Please design the floor and long sides of a drip tray for two water canisters in the bottom of a vending machine. The canisters stand in line and measure 130 x 200 and 130 x 134 mm; full, they weigh about 7 kg together. They are lifted in and out from the rear, over a door sill 45 mm above the floor that the tray is welded to.

The free floor is 160 mm wide and 370 long. A separate flat plate, 1 mm thick, closes each end and is welded on. The tray has to keep drips and spills from filling off the electrics of the pumps beside it; it isn't meant to hold a burst tank. Plain water with some sugar in it, 200 trays a year.

The tray lies flat on the floor, so 7 kg hardly loads it and thin sheet will do: 1 mm steel DC01, cut by laser and folded into a channel. A pan folded on four sides would have an open relief at each corner. A channel with flat ends has one plain seam at each end, which is easily welded tight and then powder-coated.

Inside it is 140 mm wide, 5 mm more than the canisters on each side, so they drop in without aiming. Its 346 mm of length leaves 12 mm over the two in line. The sides are 30 mm high, 15 below the sill, so they don't get in the way of a full canister. Round the canisters there is room for only about 0.15 litre: (140×346 - 130×334)×29 mm³. That is enough for drips and no more.

The model, in FreeCAD:

```python
"""Tank tray."""

import FreeCAD as App
import Part
from FreeCAD import Vector

THIN = 1
BEND_R = {THIN: 1}  # inside radius for each thickness
TANK_TRAY = (142, 346, 30)


def trough(width, length, height, z, r):
    """Block centred on the Z axis, standing at z, with its two long bottom edges rounded."""
    block = Part.makeBox(width, length, height, Vector(-width / 2, -length / 2, z))
    bottom = [e for e in block.Edges
              if abs(e.CenterOfMass.z - z) < 1e-6 and abs(e.CenterOfMass.y) < 1e-6]
    return block.makeFillet(r, bottom)


width, length, height = TANK_TRAY
r = BEND_R[THIN]
outside = trough(width, length, height, 0, r + THIN)
inside = trough(width - 2 * THIN, length + 2, height, THIN, r)
tray = outside.cut(inside)

result = tray
Part.show(result)
```
